This is the main body of a small screw-driven slide, 300 a year. Sizes are from the screw's axis.
- It is 314 mm long between two end pieces. Their plugs are 26.4 mm round, with a neck 13.4 mm wide rising to 18 mm.
- Between the plugs runs a nut carrier, 25.4 mm round, whose 12.4 mm neck reaches a table 20.5 mm above the axis.
- A rail 9 mm wide lies along one side, centred 9 mm up, its base 18.5 mm out. M3 screws every 20 mm reach 5 mm behind the base into a loose tapped strip, 5.5 x 3 mm. The rail brings 50 N down and 1.1 N m of roll.
- Motor end: four M4 screws on 22 x 29 mm (across x up), entering 9 mm.
- Far end: four M3 screws on 21 x 27 mm, entering 6.5 mm.
- Users bolt it down from below with M4 and hang switches on M3 nuts on the other side.
- Mass: under 0.6 kg.

The same open section runs the whole length, so I extrude it in 6063-T6 and saw it. The die costs little beside milling a deep channel 300 times a year, and steel would be almost three times as heavy.

The outside is 38 mm square. A 27 mm bore and a 14 mm window give the plugs 0.6 mm and the carrier 1.6 mm of play, which covers the extrusion's tolerance and bow. Three channels beside the bore keep the walls even.

T-slots 9 mm above and below the axis serve both sides. The upper front one holds the rail's strip behind lips 2 mm thick. A seat milled 0.5 mm into them leaves 1.5 mm and gives the rail a flat base, and its lower edge lines the rail up and carries the weight.

The M4 end holes have 12 mm of thread, the M3 ones 8 mm. Eight M4 holes in the underside, 20 mm across and 80 mm along, are tapped 6 mm deep and stop short of the bore. A 7 mm entry at mid-length lets switch nuts into each back slot.

The model, in FreeCAD:

```python
"""Beam. Runs from its motor end at z = 0 toward -z; the rail is on its -x side."""

import math
import FreeCAD as App
import Part
from FreeCAD import Vector

TAP_DRILL = {3: 2.5, 4: 3.3, 5: 4.2, 22: 21}
DRILL_POINT = 118
BLOCK_SCREW = (4, 25)
CAP_SCREW = (3, 10)
BEAM_LENGTH = 314
BEAM_SIZE = 38
BEAM_CORNER = 2
WINDOW = 14  # the opening along its top
LIP_RADIUS = 0.6
BORE = 27
THROAT_RADIUS = 5  # between bore and window
RELIEF_REACH = 16  # three channels beside the bore keep the walls even
SIDE_RELIEF, FLOOR_RELIEF, RELIEF_RADIUS = 8, 12, 1
SLOT_OFFSET = 9  # T-slots above and below the axis
SLOT_MOUTH = 3.5
SLOT_LIP, SLOT_WIDTH, SLOT_ROOM, SLOT_DEPTH, SLOT_RADIUS = 2, 6, 3.3, 6, 0.4
PORT_THREAD, PORT_PITCH, PORT_DEPTH = BLOCK_SCREW[0], (22, 29), 12  # tapped holes in the motor end
CAP_THREAD, CAP_PORT_PITCH, CAP_PORT_DEPTH = CAP_SCREW[0], (21, 27), 8  # tapped holes in the far end
PORT_RUN_OUT = 3  # drilled beyond the thread
SEAT_DEPTH, SEAT_WIDTH = 0.5, 10  # milled seat; its lower edge lines up the rail
MOUNT_THREAD, MOUNT_PAIRS, MOUNT_PITCH = 4, 4, (20, 80)  # tapped holes in the underside, across and along
MOUNT_DEPTH, MOUNT_DRILL_DEPTH = 6, 7.2
ENTRY, ENTRY_DEPTH, ENTRY_AT = 7, 2.5, -157  # lets the M3 nuts of limit switches into the back slots
RAIL_WIDTH = 9
RAIL_BASE = SEAT_DEPTH - BEAM_SIZE / 2
CORNERS = [(1, 1), (-1, 1), (-1, -1), (1, -1)]
PORTS = [(i * PORT_PITCH[0] / 2, j * PORT_PITCH[1] / 2) for i, j in CORNERS]
CAP_PORTS = [(i * CAP_PORT_PITCH[0] / 2, j * CAP_PORT_PITCH[1] / 2) for i, j in CORNERS]
MOUNTS = [(i * MOUNT_PITCH[0] / 2, (k - (MOUNT_PAIRS - 1) / 2) * MOUNT_PITCH[1] - BEAM_LENGTH / 2) for k in range(MOUNT_PAIRS) for i in (-1, 1)]


def drill_point(d):
    return d / 2 / math.tan(math.radians(DRILL_POINT / 2))


def turned(*outline):
    """A body of revolution about z, from (radius, z) corners."""
    points = [Vector(r, 0, z) for r, z in outline]
    face = Part.Face(Part.makePolygon(points + points[:1]))
    return face.revolve(Vector(0, 0, 0), Vector(0, 0, 1), 360)


def blind_tapped_hole(d, thread_depth, drill_depth):
    """Runs down from z = 0 and ends in the drill's point."""
    core = TAP_DRILL[d] / 2
    return turned((0, 0), (d / 2, 0), (d / 2, -thread_depth), (core, -thread_depth), (core, -drill_depth), (0, -drill_depth - drill_point(2 * core)))


def keyhole(play, top):
    """The beam's bore and window, less the play: the section of both end pieces' plugs and of the nut carrier."""
    r = (BORE - play) / 2
    w = (WINDOW - play) / 2
    x = w + THROAT_RADIUS
    y = math.sqrt((r + THROAT_RADIUS) ** 2 - x ** 2)
    centre = Vector(x, y, 0)
    neck = Vector(w, y, 0)
    foot = centre * (r / (r + THROAT_RADIUS))
    inward = (neck + foot) * 0.5 - centre
    middle = centre + inward * (THROAT_RADIUS / inward.Length)
    neck2, middle2, foot2 = [Vector(-p.x, p.y, 0) for p in (neck, middle, foot)]
    corner, corner2 = Vector(w, top, 0), Vector(-w, top, 0)
    curves = [
        Part.LineSegment(neck, corner),
        Part.LineSegment(corner, corner2),
        Part.LineSegment(corner2, neck2),
        Part.Arc(neck2, middle2, foot2),
        Part.Arc(foot2, Vector(0, -r, 0), foot),
        Part.Arc(foot, middle, neck),
    ]
    return Part.Face(Part.Wire([c.toShape() for c in curves]))


def long_edges(shape, wanted):
    """The edges along z whose centre is wanted."""
    return [e for e in shape.Edges if e.BoundBox.ZLength > BEAM_LENGTH - 1 and wanted(e.CenterOfMass)]


def beam_section():
    """The extrusion: x across, y up, the screw at the origin."""
    side = BEAM_SIZE / 2
    along = Vector(0, 0, -BEAM_LENGTH)

    room = keyhole(0, BEAM_SIZE).extrude(along)
    room = room.multiFuse([
        Part.makeBox(2 * RELIEF_REACH, SIDE_RELIEF, BEAM_LENGTH, Vector(-RELIEF_REACH, -SIDE_RELIEF / 2, -BEAM_LENGTH)),
        Part.makeBox(FLOOR_RELIEF, RELIEF_REACH, BEAM_LENGTH, Vector(-FLOOR_RELIEF / 2, -RELIEF_REACH, -BEAM_LENGTH)),
    ]).removeSplitter()
    room = room.makeFillet(RELIEF_RADIUS, long_edges(room, lambda c: c.y < SIDE_RELIEF))

    half = [(1, SLOT_MOUTH / 2), (-SLOT_LIP, SLOT_MOUTH / 2), (-SLOT_LIP, SLOT_WIDTH / 2), (-SLOT_LIP - SLOT_ROOM, SLOT_WIDTH / 2), (-SLOT_DEPTH, SLOT_MOUTH / 2)]
    points = [Vector(x, y, 0) for x, y in half] + [Vector(x, -y, 0) for x, y in reversed(half)]
    slot = Part.Face(Part.makePolygon(points + points[:1])).extrude(along)
    slot = slot.makeFillet(SLOT_RADIUS, long_edges(slot, lambda c: c.x < 0))

    section = Part.makeBox(BEAM_SIZE, BEAM_SIZE, BEAM_LENGTH, Vector(-side, -side, -BEAM_LENGTH))
    section = section.makeFillet(BEAM_CORNER, long_edges(section, lambda c: True))
    section = section.cut(room)
    for i in (1, -1):
        for j in (1, -1):
            place = App.Placement(Vector(i * side, j * SLOT_OFFSET, 0), App.Rotation(Vector(0, 0, 1), 90 - 90 * i))
            section = section.cut(slot.transformed(place.toMatrix()))
    section = section.removeSplitter()
    section = section.makeFillet(LIP_RADIUS, long_edges(section, lambda c: abs(c.y - side) < 1e-3 and abs(c.x) < WINDOW))
    section = section.makeFillet(SLOT_RADIUS, long_edges(section, lambda c: abs(abs(c.x) - side) < 1e-3 and abs(c.y) < SLOT_OFFSET + SLOT_MOUTH))
    return section


beam = beam_section()
beam = beam.cut(Part.makeBox(SEAT_DEPTH, SEAT_WIDTH, BEAM_LENGTH, Vector(RAIL_BASE - SEAT_DEPTH, SLOT_OFFSET - RAIL_WIDTH / 2, -BEAM_LENGTH)))

port = blind_tapped_hole(PORT_THREAD, PORT_DEPTH, PORT_DEPTH + PORT_RUN_OUT)
for x, y in PORTS:
    beam = beam.cut(port.translated(Vector(x, y, 0)))

cap_port = blind_tapped_hole(CAP_THREAD, CAP_PORT_DEPTH, CAP_PORT_DEPTH + PORT_RUN_OUT)
cap_port = cap_port.rotated(Vector(0, 0, 0), Vector(1, 0, 0), 180)
for x, y in CAP_PORTS:
    beam = beam.cut(cap_port.translated(Vector(x, y, -BEAM_LENGTH)))

mount = blind_tapped_hole(MOUNT_THREAD, MOUNT_DEPTH, MOUNT_DRILL_DEPTH)
mount = mount.rotated(Vector(0, 0, 0), Vector(1, 0, 0), 90)
for x, z in MOUNTS:
    beam = beam.cut(mount.translated(Vector(x, -BEAM_SIZE / 2, z)))

for y in (-SLOT_OFFSET, SLOT_OFFSET):
    beam = beam.cut(Part.makeCylinder(ENTRY / 2, ENTRY_DEPTH, Vector(BEAM_SIZE / 2, y, ENTRY_AT), Vector(-1, 0, 0)))

result = beam.removeSplitter()
Part.show(result)
```
